This fixed shaft carries a ceiling fan's stator and the two bearings on which the housing turns, and brings three 1.8 mm motor leads out past the upper bearing, through nylon snap bushes made for 6 mm holes; 100,000 are needed a year. Measured upward from the lower bearing's underside, it takes a 12 × 32 × 10 bearing at 0, a stator 18 mm high with a 20 mm bore at 15, and a 17 × 40 × 12 bearing at 44, whose inner rings are 18.4 and 24.4 mm across; above the turning hub, which ends at 59, come two M4 bracket screws at 76 and 88, an M4 earth terminal opposite them at 81, a 2 mm safety rope at 99, and a tube of 17 mm bore from 104 upward with an M4 screw at 110, on the bracket screws' side, and an M8 cross bolt at 122; rope and bolt run at right angles to the screws. It must hold 250 N of pull and 0.7 N·m of motor torque in a dry room.

The shaft is turned from free-cutting steel, since nearly all of it is diameters, shoulders and small holes. A 22 mm collar separates stator and upper bearing. The stator presses up against it on a 20.08 mm knurl, which bites the 20 mm bore and takes the torque. The collar's upper face carries the bearing and stays inside the 24.4 mm inner ring.

The journals are ground to 12.005 and 17.005 mm, with relief grooves at their shoulders. Above them the stem is 16.9 mm, so the upper bearing slides down freely and the stem enters the 17 mm tube.

A 9 mm bore runs down from the top to just above the stator. Leads enter through a 6 mm hole in the collar and leave through another above the hub. The earth terminal lies on a milled flat. At the bolt hole about 89 mm² of steel remains, so 250 N gives under 3 MPa.

CAD program (CadQuery, mm):

```python
"""Shaft. z points up; the lower bearing's underside, the brief's zero, lies at z = 7."""

import math

import cadquery as cq

M4 = 4
M5 = 5
M8 = 8
CLEAR = {M4: 4.5, M5: 5.5, M8: 8.2}
BREAK = 0.5
UPPER, UPPER_Z = (17, 40, 12, 24.4), 51  # 6203; it carries the weight
LOWER, LOWER_Z = (12, 32, 10, 18.4), 7  # 6201
LOWER_JOURNAL, UPPER_JOURNAL = LOWER[0] + 0.005, UPPER[0] + 0.005  # the middle of k5
UPPER_TOP = UPPER_Z + UPPER[2]
LOWER_TOP = LOWER_Z + LOWER[2]
LAM_T, LAMS, STACK_Z = 0.5, 36, 22  # electrical steel, insulated on both faces
STACK = LAM_T * LAMS
STATOR_BORE = 20
SHAFT_Z, SHAFT_TOP, SHAFT_D, SHAFT_BORE, BORE_Z, COLLAR_D = 6, 141, 16.9, 9, 42, 22
KNURL_D, RELIEF_W, RELIEF_DEPTH, BORE_TIP = STATOR_BORE + 0.08, 2, 0.25, BORE_Z - 1.6
LEAD_HOLE, LEAD_IN_Z, LEAD_OUT_Z, ROPE_HOLE, ROPE_Z = 6, 45.5, 74, 3, 106
EARTH_Z, FLAT_Z, FLAT_L, FLAT_R = 88, 91, 16, SHAFT_D / 2 - 1  # the earth terminal lies on a flat
ROD_SCREW_Z = 117
LOWER_BOLT_Z = 129
BOLT_HOLE = CLEAR[M8]
CARRIER_Z = 89
CARRIER_PITCH = 12


def shaft_profile(stock=0):
    """(r, z) from the lower end upward; stock lies on the two journals."""
    low, up, stem, knurl, collar = LOWER_JOURNAL / 2 + stock, UPPER_JOURNAL / 2 + stock, SHAFT_D / 2, KNURL_D / 2, COLLAR_D / 2
    return [(low - 0.5, SHAFT_Z), (low, SHAFT_Z + 1), (low, LOWER_TOP), (stem, LOWER_TOP), (stem, LOWER_TOP + 0.5),
            (knurl - 0.6, LOWER_TOP + 0.5), (knurl, LOWER_TOP + 3),
            (knurl, STACK_Z + STACK), (collar, STACK_Z + STACK), (collar, UPPER_Z), (up, UPPER_Z), (up, UPPER_TOP + 1), (stem, UPPER_TOP + 2),
            (stem, SHAFT_TOP - 1), (stem - 1, SHAFT_TOP)]


SHAFT_HOLES = [(270, LEAD_IN_Z, LEAD_HOLE), (270, LEAD_OUT_Z, LEAD_HOLE), (270, EARTH_Z, M4),
               (90, CARRIER_Z - CARRIER_PITCH / 2, M4), (90, CARRIER_Z + CARRIER_PITCH / 2, M4), (90, ROD_SCREW_Z, M4)]
RELIEFS = [(LOWER[0] / 2, LOWER_TOP - RELIEF_W), (UPPER[0] / 2, UPPER_Z)]  # journal's radius, lower edge of the groove


def radial(angle, z, radius=0):
    """A workplane on a round piece whose z points outward."""
    x, y = math.cos(math.radians(angle)), math.sin(math.radians(angle))
    return cq.Workplane(cq.Plane(origin=(radius * x, radius * y, z), xDir=(0, 0, -1), normal=(x, y, 0)))


bore = SHAFT_BORE / 2
shaft = (
    cq.Workplane("XZ")
    .polyline([(0, SHAFT_Z), *shaft_profile(), (bore + BREAK, SHAFT_TOP), (bore, SHAFT_TOP - BREAK), (bore, BORE_Z), (0, BORE_TIP)])
    .close()
    .revolve(360, (0, 0, 0), (0, 1, 0))
)
for radius, z in RELIEFS:
    shaft = shaft.cut(
        cq.Workplane("XY", origin=(0, 0, z)).circle(COLLAR_D / 2).circle(radius - RELIEF_DEPTH).extrude(RELIEF_W)
    )
shaft = shaft.cut(radial(270, FLAT_Z, FLAT_R).rect(FLAT_L, SHAFT_D).extrude(SHAFT_D))
for angle, z, d in SHAFT_HOLES:
    shaft = shaft.cut(radial(angle, z).circle(d / 2).extrude(COLLAR_D))
for z, d in ((ROPE_Z, ROPE_HOLE), (LOWER_BOLT_Z, BOLT_HOLE)):
    shaft = shaft.cut(radial(0, z).circle(d / 2).extrude(COLLAR_D, both=True))

result = shaft
```
